- Rear bearing of a small soil drill that turns at 10 rpm for about 6 minutes in its life.
- Runs on a steel journal of 11.4 mm diameter, before its dry coating.
- Sits in an aluminium bore of 20.2 mm, open at the back. Measured from the gear's rear face, the bore's step is 0.3 mm back and its open end about 5 mm back.
- Springs push the gear, 19.4 mm across, against the bush with 35 N. Friction from that should cost no more than 0.05 N m.
- At the motor's limit, 0.78 N m at the gear, the teeth push it against the bush with another 51 N. Friction from that counts toward the gear stage's loss of 30 %.
- Before it ever turns, an impact presses the journal sideways with about 3 kN.
- -120 °C, no grease. Four a year.

Six minutes at 10 rpm is only 60 turns, so wear hardly counts. Cold and friction do. A ball bearing would be dented by the 3 kN, while a plain bush spreads it: 3,000/(11.5 × 4.5) = 58 MPa, easy for phosphor bronze. It is turned from bar in one chucking.

The bore is 11.5 mm, which gives 0.1 mm of play for the coating and for shrinkage in the cold.

If the gear rubbed on its full face, the friction would act far out. A collar 14.5 mm across and 0.3 mm high takes the thrust instead, at a mean radius of about 6.7 mm. With a friction coefficient of 0.15 that costs 35 × 0.15 × 0.0067 = 0.035 N m. At the motor's limit the teeth add 51 × 0.15 × 0.0067 = 0.051 N m, which is 7 % of the 0.78 N m and takes that much of the stage's 30 %.

The body is 4.5 mm long and 20.14 mm across, so 0.03 mm a side is left for adhesive.

The part in OpenSCAD (millimetres):

```openscad
// Gear bush. The springs hold the crown gear against its collar.
//
// z runs forward along the drill's axis; the gear's rear face is at z = -7.4.

$fn = 96;

EDGE = 0.3;
GLUE_GAP = 0.03;  // a side, in bonded seats
JOURNAL_D = 11.5;
CROWN_BACK = -7.4;
BUSH_D = 20.2;
BUSH_FACE = -7.7;
BUSH_BACK = -12.2;
THRUST_D = 14.5;

BUSH_PROFILE = [
    [JOURNAL_D / 2, BUSH_BACK],
    [BUSH_D / 2 - GLUE_GAP, BUSH_BACK],
    [BUSH_D / 2 - GLUE_GAP, BUSH_FACE],
    [THRUST_D / 2, BUSH_FACE],
    [THRUST_D / 2, CROWN_BACK],
    [JOURNAL_D / 2 + EDGE, CROWN_BACK],
    [JOURNAL_D / 2, CROWN_BACK - EDGE]
];

module bush() {
    rotate_extrude()
        polygon(BUSH_PROFILE);
}

bush();
```
